- Shields one side of the battery plug on a spraying drone from knocks while packs are changed.
- Datum: the top of the socket's flange, at the socket's centre.
- Socket: its body, 36 x 12 mm, stands 19 mm above the flange. Its two 2.9 mm screws are 26 mm either side of the centre, along its length.
- Plug: the grip is 38 x 17 mm and reaches 79 mm up. Fingers must get round it.
- A cover lies about 5 to 7 mm above the flange. It has a slot of 2.8 x 19.6 mm for the guard, centred 33 mm from the socket's centre, beyond one screw.
- Load: a sideways push of 10 N at the top.
- Rain and spray chemicals.
- 2,000 a year.

The socket's own screws are the nearest hold, so the guard is an L. Its foot lies on the flange under both screws, and its upright rises through the cover's slot. No other fastener is needed.

It is laser-cut from 1.9 mm 5052 aluminium, which bends without cracking, and bent once. That suits 2,000 a year, with no tool to pay for. It is anodised.

The foot has a window of 37 x 13 mm, which clears the socket by 0.5 mm all round. The upright is 19 mm wide and 85 mm tall, 6 mm above the plug's grip, and leaves 13 mm beside the grip for fingers.

Above the cover it narrows to a 12 mm neck, and its top corners are cut off. The neck is the weakest place: 10 N x 69 mm gives 96 MPa, about half the yield. A hard blow will bend the guard, and it can be replaced.

The part in build123d (millimetres):

```python
"""Plug guard. z = 0 is the top of the socket's flange; the socket's centre is at x = 24, y = 0."""

from math import dist, radians, tan
from build123d import *

DRAFT = 1
SHEET = 1.9
CLEAR_D = 3.3
SOCKET_X = 24
SOCKET_SCREW_XS = (SOCKET_X - 26, SOCKET_X + 26)


def slope(angle):
    return tan(radians(angle))


def sides(points):
    return list(zip(points, points[1:] + points[:1]))


def area(points):
    return sum(a[0] * b[1] - a[1] * b[0] for a, b in sides(points)) / 2


def inset(points, by):
    """The outline with all its sides moved inward."""
    hand = 1 if area(points) > 0 else -1
    normals = [(hand * (a[1] - b[1]) / dist(a, b), hand * (b[0] - a[0]) / dist(a, b)) for a, b in sides(points)]
    return [tuple(p[k] + by * (m[k] + n[k]) / (1 + m[0] * n[0] + m[1] * n[1]) for k in (0, 1))
            for p, m, n in zip(points, normals[-1:] + normals, normals)]


def wire(plane, points, height=0):
    return Wire.make_polygon([plane.from_local_coords((x, y, height)) for x, y in points])


def prism(plane, points, depth, draft=DRAFT):
    """An outline extruded from a plane, narrowing by the draft as it goes."""
    if not draft:
        return Solid.extrude(Face(wire(plane, points)), plane.z_dir * depth)
    return Solid.make_loft([wire(plane, points), wire(plane, inset(points, abs(depth) * slope(draft)), depth)], ruled=True)


def across(points, half=400):
    """A side outline of (y, z) extruded to both sides."""
    return prism(Plane.YZ.offset(-half), points, 2 * half, 0)


def cut(*shapes):
    add(list(shapes), mode=Mode.SUBTRACT)


def strip(points, width):
    """A strip of sheet bent along its middle line of (x, z), with an inside radius of one thickness."""
    with BuildSketch(Plane.XZ) as edge:
        with BuildLine():
            FilletPolyline(points, radius=1.5 * SHEET)
        trace(line_width=SHEET)
    return extrude(edge.sketch, width / 2, both=True, mode=Mode.PRIVATE)


GUARD_LINE, GUARD_W, GUARD_WINDOW = [(SOCKET_SCREW_XS[0] - 5, SHEET / 2), (57, SHEET / 2), (57, 85)], 19, (37, 13)
GUARD_TRIMS = [[(10, 12), (6, 16), (6, 31), (10, 35)], [(10, 81.5), (6, 85.5), (10, 85.5)]]  # y and height: its neck and its corners


def guard_openings():
    with BuildSketch() as openings:
        with Locations((SOCKET_X, 0)):
            RectangleRounded(*GUARD_WINDOW, 3)
        with Locations([(x, 0) for x in SOCKET_SCREW_XS]):
            Circle(CLEAR_D / 2)
    return openings.sketch


with BuildPart() as part:
    add(strip(GUARD_LINE, GUARD_W))
    extrude(guard_openings(), SHEET, mode=Mode.SUBTRACT)
    cut(*(across([(k * y, h) for y, h in trim], 60) for trim in GUARD_TRIMS for k in (-1, 1)))

result = part.part
```
